- Joins a cross rail of a spray tool to one of the two arms that carry the tool; four lugs share the load.
- Datum: the rail's top face and the arm's side face, at right angles to it.
- Rail: M6 hole 29 mm from the arm's face, a few millimetres either way after assembly. Flat width is 16 mm on the narrower side of the hole.
- Arm: M6 screw 89 mm above the rail.
- A hose can pull the tool sideways, square to the arm's face, with 200 N.
- Sprayed constantly; 400 a year.

An angle does the job: a foot on the rail, an upright against the arm, one fold. Laser-cut 304 sheet needs no coating in the spray.

The sideways pull bends the upright. Shared by four lugs it is 50 N each, acting 85 mm above the foot: 4.25 N m. At 30 mm wide and 4 mm thick the modulus is 80 mm³, so it bears 53 MPa, and the foot about 70 MPa where its slot begins. In 2 mm sheet the upright would bear about 218 MPa, past the steel's yield of about 205.

The 30 mm width just keeps to the rail's flat. In the foot, a slot whose screw can sit 26 to 38 mm from the arm lets the joint be aligned before tightening. The upright, 106 mm high, has a plain round hole. Free corners are rounded to 6 mm for the hands that carry the tool.

The part in build123d (millimetres):

```python
"""Rail lug."""

from functools import cache
from build123d import *

DECK_Z = 85
RAIL_T = 3
LUG_W, LUG_H, LUG_FOOT, LUG_SLOT, LUG_BOLT_Z = 30, 106, 48, (26, 38), 177
ANGLE_T = 4
CORNER_R = 6
X, Y, Z = Vector(1, 0, 0), Vector(0, 1, 0), Vector(0, 0, 1)
CUT = Mode.SUBTRACT
CLEAR = {3: 3.4, 4: 4.5, 5: 5.5, 6: 6.6, 8: 9, 10: 11}


def at(x, y, z, up=Z, along=None):
    """A place whose z points along up, and whose x points along along."""
    up = Vector(up).normalized()
    return Location(Plane((x, y, z), x_dir=along or (Y if abs(up.X) > 0.9 else X - up * up.X), z_dir=up))


def folded(corners, t, radius, plane):
    """The section of a folded sheet: corners lie on one face, and the metal is to the left of their way."""
    points = [Vector(p) for p in corners]
    lefts = [Z.cross(b - a).normalized() for a, b in zip(points, points[1:])]
    other = [p + (m + n) * (t / (1 + m.dot(n))) for p, m, n in zip(points, [lefts[0], *lefts], [*lefts, lefts[-1]])]
    with BuildSketch(plane) as sketch:
        with BuildLine():
            Polyline(*points, *other[::-1], close=True)
        make_face()
        for p, q, m, n in zip(points[1:], other[1:], lefts, lefts[1:]):
            outer, inner = (p, q) if m.cross(n).Z > 0 else (q, p)
            fillet(sketch.vertices().sort_by_distance(outer)[0], radius + t)
            fillet(sketch.vertices().sort_by_distance(inner)[0], radius)
    return sketch.sketch


@cache
def make_rail_lug():
    with BuildPart() as part:
        extrude(folded([(0, LUG_H), (0, 0), (LUG_FOOT, 0)], ANGLE_T, ANGLE_T, Plane.YZ), LUG_W / 2, both=True)
        fillet(part.edges().filter_by(Axis.Z).group_by(Axis.Y)[-1] + part.edges().filter_by(Axis.Y).group_by(Axis.Z)[-1], CORNER_R)
        with BuildSketch(), Locations((0, sum(LUG_SLOT) / 2)):
            SlotCenterToCenter(LUG_SLOT[1] - LUG_SLOT[0], CLEAR[6], rotation=90)
        extrude(amount=ANGLE_T, mode=CUT)
        with Locations(at(0, 0, LUG_BOLT_Z - DECK_Z - RAIL_T, Y)):
            Hole(CLEAR[6] / 2)
    return part.part


result = make_rail_lug()
```
